The bending head of a robot wrist. Datum: where the horizontal bend axis crosses the vertical tool axis.
- Sits between fork cheeks at ±70 mm. The drive-side cheek carries a mastering gauge, which needs a notch 83 mm down.
- Drive side: reducer output, 80 mm across, face at 62 mm, eight M8 threads on a 44 mm circle, and a 6 mm hole 32 mm in front of the bend axis for a locating pin with a 4 mm shank.
- Other side: an 80 mm journal with a 55 mm spigot, its shoulder seated at 68 mm, six M4 screws on a 66 mm circle.
- Below: tool reducer, flange 134 mm with its face 166 mm down, pilot 110 mm, nine M5 screws on a 122 mm circle.
- A shaft parallel to the tool axis, 54.5 mm away on the journal side, drives that reducer. Its bearings are 22 by 6 mm, 36.5 mm down, and 19 by 5 mm, 126 mm down.
- A 50 mm hose runs down the tool axis.
- Peak 200 N m about the bend axis. Gears below run in oil, and so do the mitre gears that turn the shaft at the bend axis. The reducer's 62 mm sleeve runs round the hose in a 74 by 6 mm seal, and rubber caps, 55 and 22 mm across, close the room of the mitre gears.
- 400 a year.

The hose takes the middle, so the housing becomes a fork of its own: two arms joined by a round head. The arms' inner faces are 60 mm apart and the hose bore in the head is 58 mm. Outside they measure 136 mm, which leaves 2 mm to each cheek.

All this weight hangs on the bend drive, so I cast it in A356. Sand cores form the hose way and the gear room, and the seats are milled.

On the drive side, 22 mm of metal lies under the eight M8 screws, whose hardened washers, 15 mm across, keep the heads from sinking in. At 18 kN each and a friction of 0.12 they hold 8 × 18,000 × 0.022 × 0.12 = 380 N m, nearly twice the peak. Each washer bears on 113 mm² round its 9 mm hole, which makes 18,000 / 113 = 159 MPa. Sand-cast A356 stands that only when hardened to T6, where it yields from about 165 MPa, so the drawing must call for T6.

The other arm carries the shaft in a 20 mm bore between its two bearing seats. The head is 134 mm across, like the reducer's flange. A pocket at its edge makes room for the shaft's gear. Round it the head bulges to 80 mm from the tool axis, past the faces of the cheeks, but only from 123 mm down, where it swings clear of them. Two threaded holes on top take oil plugs.

The part in FreeCAD (millimetres):

```python
"""Swing housing."""

import FreeCAD as App
import Part
from FreeCAD import Vector
from math import cos, radians, sin, tan

HOSE_BORE = 58
UPRIGHT = App.Placement()
ACROSS = App.Placement(Vector(0, 0, 0), App.Rotation(Vector(1, 0, 0), -90))
PITCH = {3: 0.5, 4: 0.7, 5: 0.8, 6: 1, 8: 1.25, 10: 1.5, 12: 1.75, 24: 3}
OIL_PLUG_PITCH = 1
CLEARANCE = {3: 3.4, 4: 4.5, 5: 5.5, 6: 6.6, 8: 9, 10: 11, 12: 13.5, 20: 22}
LEAD_IN = 0.5

# Holes are tuples: kind, d, spots, mouth, end, frame, through, pitch


def polar(radius, angle, centre=(0, 0)):
    return (centre[0] + radius * cos(radians(angle)), centre[1] + radius * sin(radians(angle)))


def ring(circle, count, start=0, centre=(0, 0), omit=()):
    return [polar(circle / 2, start + 360 * k / count, centre) for k in range(count) if k not in omit]


def both_sides(half):
    """An outline from its right half."""
    return [*half, *[(-x, y) for x, y in half[::-1] if x]]


def seen(*points):
    """Places given in x and z, as spots of the frame ACROSS."""
    return [(x, -z) for x, z in points]


def tapped(size, spots, mouth, end, frame=UPRIGHT, through=False, pitch=None):
    return ("tap", size, spots, mouth, end, frame, through, pitch or PITCH[size])


def cleared(size, spots, mouth, end, frame=UPRIGHT):
    return ("drill", CLEARANCE[size], spots, mouth, end, frame, True, 0)


def notched(spots, face, way, frame=UPRIGHT):
    """The conical notch that the feeler of a mastering gauge drops into."""
    return ("notch", 5, spots, face, face + way * 2.5, frame, False, 0)


def dowelled(dowel, face, way, frame=UPRIGHT):
    d, length, spot, shank = dowel
    return reamed(shank or d, [spot], face, face + way * (length / 2 + 1), frame)


def reamed(d, spots, mouth, end, frame=UPRIGHT, through=False):
    return ("ream", d, spots, mouth, end, frame, through, 0)


def counterbored(d, spots, mouth, end, frame=UPRIGHT):
    return ("flat", d, spots, mouth, end, frame, False, 0)


A5_GAUGE = (83, 0)
A5_OUTPUT_D = 80
A5_OUTPUT_FACE = -62
A5_SCREW_SEAT = -40
A5_SCREW_POCKET = 61
A5_OUTPUT_BOLTS = ring(44, 8, 22.5)
A5_DOWEL = (6, 16, (32, 0), 4)  # d, length, spot, shank
SWING_R, SWING_INNER, SWING_WEB, SWING_OUTER, SWING_RIB = 52, 30, 42, 68, (55, 37)
RIB_FOOT, RIB_FOOT_TOP = [(37, 50), (37, 59), (27.5, 66), (18.5, 71)], -134
HEAD_D = 134
HEAD_BACK = -116
HEAD_SHOULDER = 21
HEAD_FACE = -166
HEAD_PLUGS, HEAD_PLUG_BOSS_D = ring(92, 2), 22
# Gears: module, teeth, start, end
A6_PINION, A6_WHEEL = (1, 37, -137, -128), (1, 72, -138, -128.5)  # the wheel reaches 1 lower, so the pinion clears the hub under it
NECK_Y = A6_PINION[0] * (A6_PINION[1] + A6_WHEEL[1]) / 2
A6_PILOT_D = 110
A6_PILOT_FLOOR = -142
RING_ROOM_D, RING_ROOM_FLOOR, A6_POCKET_D, A6_POCKET_Y, A6_POCKET_END, A6_BULGE = 104, -127, 52, 49.5, -151, (61, -123)
SLEEVE_SEAL, SLEEVE_SEAL_Z, SLEEVE_END = (62, 74, 6), -120, -119
BEVEL_ROOM_D = 55
NECK_BORE = 20
NECK_BORE_END = -114
UPPER_BEARING = (10, 22, 6)
UPPER_BEARING_Z = -36.5
LOWER_BEARING = (10, 19, 5)
NECK_CIRCLIP = (23, 1)
NECK_CIRCLIP_Z = UPPER_BEARING_Z + UPPER_BEARING[2]
TRUNNION_BOLTS = ring(66, 6)
RETAINER_BOLTS = ring(122, 10, 90, omit=[0])
SWING_HOLES = {
    "A5 output": cleared(8, A5_OUTPUT_BOLTS, A5_OUTPUT_FACE, -SWING_INNER, ACROSS),
    "A5 head": counterbored(A5_SCREW_POCKET, [(0, 0)], -SWING_INNER, A5_SCREW_SEAT, ACROSS),
    "trunnion": tapped(4, TRUNNION_BOLTS, SWING_OUTER, SWING_OUTER - 11.5, ACROSS),
    "A5 dowel": dowelled(A5_DOWEL, A5_OUTPUT_FACE, 1, ACROSS),
    "notch": notched(seen((0, -A5_GAUGE[0])), -SWING_OUTER, 1, ACROSS),
    "upper bearing": counterbored(UPPER_BEARING[1], [(0, NECK_Y)], SWING_R + 1, UPPER_BEARING_Z),
    "neck": counterbored(NECK_BORE, [(0, NECK_Y)], UPPER_BEARING_Z, NECK_BORE_END),
    "lower bearing": reamed(LOWER_BEARING[1], [(0, NECK_Y)], NECK_BORE_END, RING_ROOM_FLOOR, through=True),
    "oil plug": tapped(10, HEAD_PLUGS, RING_ROOM_FLOOR, HEAD_BACK, UPRIGHT, True, OIL_PLUG_PITCH),
    "retainer": tapped(5, RETAINER_BOLTS, HEAD_FACE, HEAD_FACE + 14),
}


def prism(points, bottom, top):
    """An upright prism on an outline."""
    corners = [Vector(x, y, bottom) for x, y in points]
    return Part.Face(Part.makePolygon(corners + corners[:1])).extrude(Vector(0, 0, top - bottom))


def slot(start, end, width, bottom, top):
    """An upright slot along y, between the centres of its round ends."""
    r = width / 2
    a, b = Vector(start[0], start[1], bottom), Vector(end[0], end[1], bottom)
    side, tip = Vector(r, 0, 0), Vector(0, r, 0)
    edges = [
        Part.LineSegment(a + side, b + side).toShape(),
        Part.Arc(b + side, b + tip, b - side).toShape(),
        Part.LineSegment(b - side, a - side).toShape(),
        Part.Arc(a - side, a - tip, a + side).toShape(),
    ]
    return Part.Face(Part.Wire(edges)).extrude(Vector(0, 0, top - bottom))


def boss(d, start, end, frame=UPRIGHT, at=(0, 0), seam=90):
    """A cylinder along the axis of a frame, with its seam line at the given angle."""
    cylinder = Part.makeCylinder(d / 2, end - start)
    cylinder.Placement = frame * App.Placement(Vector(at[0], at[1], start), App.Rotation(Vector(0, 0, 1), seam))
    return cylinder


def spun(points):
    """A solid of revolution about z, from radii and stations."""
    corners = [Vector(x, 0, z) for x, z in points]
    return Part.Face(Part.makePolygon(corners + corners[:1])).revolve(Vector(0, 0, 0), Vector(0, 0, 1), 360)


def placed(tool, frame, spot):
    return tool.transformed((frame * App.Placement(Vector(spot[0], spot[1], 0), App.Rotation())).toMatrix())


def seat(d, mouth, floor, frame=UPRIGHT, at=(0, 0)):
    """A machined register, with a lead-in at its mouth."""
    r, way = d / 2, 1 if floor > mouth else -1
    return placed(spun([(0, mouth), (r + LEAD_IN, mouth), (r, mouth + way * LEAD_IN), (r, floor), (0, floor)]), frame, at)


def pilot_drill(kind, d, depth, through, pitch):
    """The drill that opens a hole: its diameter, and its depth to the shoulder."""
    if kind == "tap":
        return round(d - pitch + 0.01, 1), depth + (0 if through else 3 * pitch)
    if kind == "ream":
        return round(d - (0.2 if d <= 13 else 0.5), 1), depth + (0 if through else 1)
    return d, depth


def drill(part, table):
    """Sinks every hole of a table. Threads are plain, at their major diameter."""
    for kind, size, spots, mouth, end, frame, through, pitch in table.values():
        r, depth = size / 2, abs(end - mouth)
        d, deep = pilot_drill(kind, size, depth, through, pitch)
        if kind == "notch":
            wall = [(r, 0), (0, depth)]
        elif deep > depth:
            wall = [(r, 0), (r, depth), (d / 2, depth), (d / 2, deep), (0, deep + d / 2 / tan(radians(70)))]
        else:
            wall = [(r, 0), (r, depth), (0, depth)]
        way = 1 if end > mouth else -1
        tool = spun([(x, mouth + way * z) for x, z in [(0, 0), *wall]])
        part = part.cut([placed(tool, frame, spot) for spot in spots])
    return part


def swing_casting():
    root, crest = (w / 2 for w in SWING_RIB)
    web = prism(both_sides([(SWING_R, SWING_INNER), (SWING_R, SWING_WEB - 5), (SWING_R - 6, SWING_WEB)]), HEAD_BACK - HEAD_SHOULDER, 0)
    rib = prism(both_sides([(root, SWING_WEB - 1), (root - 1, SWING_OUTER - 8), (crest, SWING_OUTER)]), HEAD_FACE, 0)
    foot = prism(both_sides(RIB_FOOT), HEAD_FACE, RIB_FOOT_TOP)
    arm = web.fuse([rib, foot, boss(2 * SWING_R, SWING_INNER, SWING_OUTER, ACROSS)]).removeSplitter()

    head = boss(HEAD_D, HEAD_FACE, HEAD_BACK)
    head = head.makeFillet(HEAD_SHOULDER, [e for e in head.Edges if e.BoundBox.ZMin > HEAD_BACK - 1])
    plug = boss(HEAD_PLUG_BOSS_D, RING_ROOM_FLOOR, HEAD_BACK, at=HEAD_PLUGS[1], seam=0)
    bulge = boss(A6_BULGE[0], HEAD_FACE, A6_BULGE[1], at=(0, A6_POCKET_Y), seam=0)

    swing = head.fuse([arm, arm.rotated(Vector(0, 0, 0), Vector(0, 0, 1), 180)]).removeSplitter()
    swing = swing.fuse([plug, plug.rotated(Vector(0, 0, 0), Vector(0, 0, 1), 180)]).removeSplitter()
    swing = swing.fuse(bulge).removeSplitter()
    swing = swing.cut(boss(HOSE_BORE, HEAD_FACE, HEAD_BACK))
    swing = swing.cut(boss(RING_ROOM_D, HEAD_FACE, RING_ROOM_FLOOR))
    return swing.removeSplitter()


swing = swing_casting()
for tool in [
    seat(A5_OUTPUT_D, -SWING_OUTER, A5_OUTPUT_FACE, ACROSS),
    seat(BEVEL_ROOM_D, SWING_OUTER, SWING_INNER, ACROSS),
    seat(A6_PILOT_D, HEAD_FACE, A6_PILOT_FLOOR),
    seat(SLEEVE_SEAL[1], RING_ROOM_FLOOR, SLEEVE_SEAL_Z),
    boss(SLEEVE_SEAL[0] + 1, SLEEVE_SEAL_Z, SLEEVE_END + 0.5),
    slot((0, 0), (0, A6_POCKET_Y), A6_POCKET_D, A6_POCKET_END, RING_ROOM_FLOOR),
    boss(NECK_CIRCLIP[0], NECK_CIRCLIP_Z, NECK_CIRCLIP_Z + NECK_CIRCLIP[1] + 0.1, at=(0, NECK_Y)),
]:
    swing = swing.cut(tool)
swing = drill(swing.removeSplitter(), SWING_HOLES)

result = swing.removeSplitter()
Part.show(result)
```
